We need the stationary housing of a live lathe centre, 5,000 a year. It sits in a tailstock quill and carries the bearings of a rotating spindle.

Datum: the gauge line of the Morse 3 socket (23.825 mm, narrowing 0.0502 per mm). The shank ends 81 mm behind it, where a screw ejects the centre with 3,000 N. Keep the head 3 mm clear of the quill's face at the datum.

Ahead of the datum:
- thrust washer, 40 mm across, rear face at 10 mm; the thrust bearing is 14 mm high
- ball bearing outer ring, 47 x 14, from 25.4 to 39.4 mm; it must slide under preload, without shake
- cap with male M50 x 1 thread from 39.4 to 43.4 mm; its flange, at 44.9 mm, may come 0.3 mm nearer and must not touch

Behind it:
- needle cup, 16 x 10, from 35.5 to 45.5 mm, inserted from the front
- spindle, 16.5 mm thick ahead of the cup, ending at 49 mm

Loads: 4,000 N thrust on the washer, up to 600 N of preload between cap and washer, and up to 180 N m of steady bending at the datum. Largest diameter 70 mm. Coolant and chips outside.

The taper must be hard and the neck tough, so the body is 20MnCr5, drop forged, turned, case-hardened and ground. A forging avoids cutting a thin shank out of bar as thick as the head.

The head is 60 mm across and its back stays 5.5 mm ahead of the gauge line. A 17 mm bore passes both the cup and the spindle. At the gauge line it leaves a section modulus of 984 mm³, so 180 N m gives 183 N/mm². A 2 mm fillet eases the step into the head.

The outer ring's seat is match-ground for 0 to 0.003 mm of play, so the ring can slide. The washer has a 41 mm room and a flat floor. The needle seat is 15.98 mm, a press fit, with a tapered lead-in. Reliefs behind both seats let the grinding wheel run out.

The bore is blind, which keeps coolant out and leaves a solid tail for ejection. The last 6 mm is reduced to 18.5 mm, so bruises cannot score the socket.

The model, in CadQuery:

```python
"""Body. z runs from the head's mouth toward the tail; the brief's datum, the gauge line, is at z = 44.5."""

import cadquery as cq
from math import radians, sqrt, tan

LENGTH = 160.5
BODY_AT = 35  # from the tip to the head's mouth
EDGE = 0.2  # broken edges
RADIAL_OD = 47
RADIAL_W = 14
PRELOAD_SET = 0.1  # the cap pushes the outer ring so far past the inner: 600 N of preload
THRUST_OD = 40  # outside diameter of the housing washer
THRUST_H = 14  # height
NEEDLE_OD = 16  # outside diameter, once pressed in
NEEDLE_L = 10  # width
CAP_RIM_D = 55
CAP_SPIGOT = 5.5
CAP_GAP = 0.4  # the seam: the flange stays clear of the head, by 0.1 with the narrowest bearings
THREAD_D, THREAD_PITCH = 50, 1  # M50 x 1 between cap and head
THREAD_LEAD_IN = 0.8
RELIEF_W = 2
SPACER_W = 1.5
BODY_L = LENGTH - BODY_AT
HEAD_D, HEAD_L, HEAD_CONE_L = 60, 39, 17
HEAD_R, CREASE_Z = 9, 32.5  # the rounded back meets the ground cylinder in an edge
BACK_D = HEAD_D - 2 * sqrt(HEAD_R ** 2 - (CREASE_Z + HEAD_R - HEAD_L) ** 2)
NECK_R = 2
MORSE_D, MORSE_TAPER, MORSE_L = 23.825, 0.0502, 81  # Morse taper 3, DIN 228, without tang
GAUGE_Z = BODY_L - MORSE_L
TAIL_D, TAIL_L, TAIL_CHAMFER = 18.5, 6, 0.8
TAPER_END = BODY_L - TAIL_L - TAIL_CHAMFER
CENTRE_D, CENTRE_ANGLE = 4.25, 60  # DIN 332-A 2 x 4.25 in the tail, for turning and grinding
CENTRE_PILOT_D, CENTRE_PILOT_L, DRILL_ANGLE = 2, 4, 140
THREAD_CORE_D, THREAD_L, THREAD_RELIEF_D = THREAD_D - THREAD_PITCH, 4.5, 50.4
SEAT_D = RADIAL_OD  # match-ground to its outer ring for 0 to 0.003 of play: a push fit that the cap can move
SEAT_START, SEAT_END = THREAD_L + RELIEF_W, 24
SEAT_LEAD_IN = 0.5
SEAT_RELIEF_D = 47.6  # run-out of the grinding wheel
RELIEF_RAMP, BORE_R = 25, 0.6  # angle into the reliefs, and corners that bear the quench
THRUST_ROOM_D = THRUST_OD + 1  # the housing washer centres itself on its balls
RADIAL_Z = CAP_SPIGOT - CAP_GAP - PRELOAD_SET
FLOOR_Z = RADIAL_Z + RADIAL_W + SPACER_W + THRUST_H
SHANK_BORE = 17
NEEDLE_Z = 80  # the needle bearing sits deep in the shank
NEEDLE_SEAT_D = NEEDLE_OD - 0.02  # N6, ground in line with taper and ball bearing's seat: the cup is pressed in
NEEDLE_RELIEF_D, NEEDLE_SEAT_END = 16.3, NEEDLE_Z + NEEDLE_L + RELIEF_W + 0.5  # run-out of the grinding wheel
NEEDLE_SEAT_START, NEEDLE_LEAD_D, NEEDLE_LEAD_L = NEEDLE_Z - 0.5, 16.5, 1  # 15 degree lead-in
SHANK_BORE_END = NEEDLE_SEAT_START - NEEDLE_LEAD_L
PILOT_D, PILOT_END = 15.5, NEEDLE_SEAT_END + 2  # the blind bore ends in the drill's cone


def morse_d(z):
    """The shank's diameter at z from the head's mouth."""
    return MORSE_D - MORSE_TAPER * (z - GAUGE_Z)


def cone_l(d, angle):
    """Length over which a cone of that included angle narrows by d."""
    return d / 2 / tan(radians(angle / 2))


def half(*corners):
    """Corners of a half section, from (diameter, z)."""
    return [(d / 2, z) for d, z in corners]


def turned(corners):
    """The solid of revolution about Z with that half section."""
    return cq.Workplane("XZ").polyline(corners).close().revolve(360, (0, 0, 0), (0, 1, 0))


def relief(bore, d, shoulder):
    """Corners (diameter, z) of a relief that ramps out from a bore to d, ahead of its shoulder."""
    start = shoulder - RELIEF_W
    return [(bore, start), (d, start + cone_l(d - bore, 2 * RELIEF_RAMP)), (d, shoulder)]


def rim(piece, d, z):
    """The circular edge of diameter d at z."""
    circles = piece.edges("%CIRCLE").vals()
    return min(circles, key=lambda e: abs(e.radius() - d / 2) + abs(e.Center().z - z))


def centre_hole(end):
    """Corners of the half section of a centre hole in the face at z = end."""
    return half((0, end), (0, end - CENTRE_PILOT_L - cone_l(CENTRE_PILOT_D, DRILL_ANGLE)), (CENTRE_PILOT_D, end - CENTRE_PILOT_L),
                (CENTRE_PILOT_D, end - cone_l(CENTRE_D - CENTRE_PILOT_D, CENTRE_ANGLE)), (CENTRE_D, end))


# head, shank and relieved tail
body = (
    cq.Workplane("XZ")
    .polyline(half((BACK_D, HEAD_L), (morse_d(HEAD_L), HEAD_L), (morse_d(TAPER_END), TAPER_END),
                   (TAIL_D, BODY_L - TAIL_L), (TAIL_D, BODY_L), (0, BODY_L),
                   (0, 0), (CAP_RIM_D, 0), (HEAD_D, HEAD_CONE_L), (HEAD_D, CREASE_Z)))
    .radiusArc((BACK_D / 2, HEAD_L), -HEAD_R)
    .close()
    .revolve(360, (0, 0, 0), (0, 1, 0))
    .cut(turned(centre_hole(BODY_L)))
)
body = body.newObject([rim(body, morse_d(HEAD_L), HEAD_L)]).fillet(NECK_R)
body = body.newObject([rim(body, TAIL_D, BODY_L)]).chamfer(TAIL_CHAMFER)
body = body.newObject([rim(body, CAP_RIM_D, 0)]).chamfer(EDGE)

# thread, ball bearing's seat, their reliefs, and the thrust bearing's room
body = body.cut(turned(half((0, 0), (THREAD_D, 0), *relief(THREAD_D, THREAD_RELIEF_D, SEAT_START),
                            (SEAT_D, SEAT_START), *relief(SEAT_D, SEAT_RELIEF_D, SEAT_END),
                            (THRUST_ROOM_D, SEAT_END), (THRUST_ROOM_D, FLOOR_Z), (0, FLOOR_Z))))
body = body.newObject([rim(body, THREAD_RELIEF_D, SEAT_START), rim(body, SEAT_RELIEF_D, SEAT_END),
                       rim(body, THRUST_ROOM_D, FLOOR_Z)]).fillet(BORE_R)
body = body.newObject([rim(body, SEAT_D, SEAT_START)]).chamfer(SEAT_LEAD_IN)

for d, depth in ((SHANK_BORE, SHANK_BORE_END), (PILOT_D, PILOT_END)):  # drilled into the shank
    body = body.cut(turned(half((0, 0), (d, 0), (d, depth), (0, depth + cone_l(d, DRILL_ANGLE)))))

# needle bearing's seat, with lead-in and relief
body = body.cut(turned(half((0, SHANK_BORE_END), (NEEDLE_LEAD_D, SHANK_BORE_END), (NEEDLE_SEAT_D, NEEDLE_SEAT_START),
                            *relief(NEEDLE_SEAT_D, NEEDLE_RELIEF_D, NEEDLE_SEAT_END), (0, NEEDLE_SEAT_END))))
body = body.cut(turned(half((0, 0), (THREAD_CORE_D + 2 * THREAD_LEAD_IN, 0),
                            (THREAD_CORE_D, THREAD_LEAD_IN), (0, THREAD_LEAD_IN))))

result = body
```
